A robot joint is stopped by a steel pin of Ø3.96 that rises 2 mm out of an aluminium plate into a turning star; this part guides the pin. Measured from the plate's top face, the plate is 8 mm thick with a reamed Ø8 hole through it, the pin's collar rests 3 mm above the face, and the engaged pin's foot lies 4.5 mm below it. A coil spring of 6.0 mm bore and 6.8 mm outside stands round the guide and lifts the collar. The star strikes the collar sideways with up to 1.3 kN, 5.75 mm above the face. We need 12,000 a year and cannot harden steel ourselves.

The blow levers the pin against the mouth of its hole. With 6.7 mm of pin guided, the edge pressure is 1300 / (4 × 6.7) × (1 + 6 × 6.6 / 6.7) = 335 MPa. That would dent the aluminium plate, so the pin runs in a steel sleeve. I turn it from 42CrMo4 that is sold at about 30 HRC, which needs no further treatment.

The body is Ø8.03, a press fit of 0.03, and fills the plate's whole 8 mm. That spreads the load to about 170 MPa on the aluminium. Above the plate a Ø5.8 neck stands 2.5 mm high. It lengthens the guide, centres the spring with 0.1 mm a side, and stays 0.5 mm below the resting collar. The shoulder beside it is the spring's seat. The bore is reamed to Ø4 H8, and a 0.3 mm chamfer at the foot leads the sleeve in.

The model, in OpenSCAD:

```openscad
// Arm pin guide.

$fn = 96;

PRESS = 0.015;  // interference a side, of steel in aluminium
BEARING_LIP = 1;
PIN_D = 4;
PIN_GUIDE_D = 8;
PIN_GUIDE_NECK = 5.8;
PIN_GUIDE_TOP = 2.5;
bearing_w = 7;
chamfer = 0.3;

// Pressed in by a hollow ram that lands on the plate. It guides 6.7 of the engaged pin.
// A blow of 1.3 kN puts 335 MPa on its bore, 690 on the pin, and 170 on the aluminium.
module pin_guide_section() {
    r = PIN_GUIDE_D / 2 + PRESS;
    neck = PIN_GUIDE_NECK / 2;
    bore = PIN_D / 2;
    foot = -BEARING_LIP - bearing_w;
    polygon([
        [bore, foot],
        [r - chamfer, foot],
        [r, foot + chamfer],
        [r, 0],
        [neck, 0],
        [neck, PIN_GUIDE_TOP - chamfer],
        [neck - chamfer, PIN_GUIDE_TOP],
        [bore, PIN_GUIDE_TOP]
    ]);
}

rotate_extrude() pin_guide_section();
```
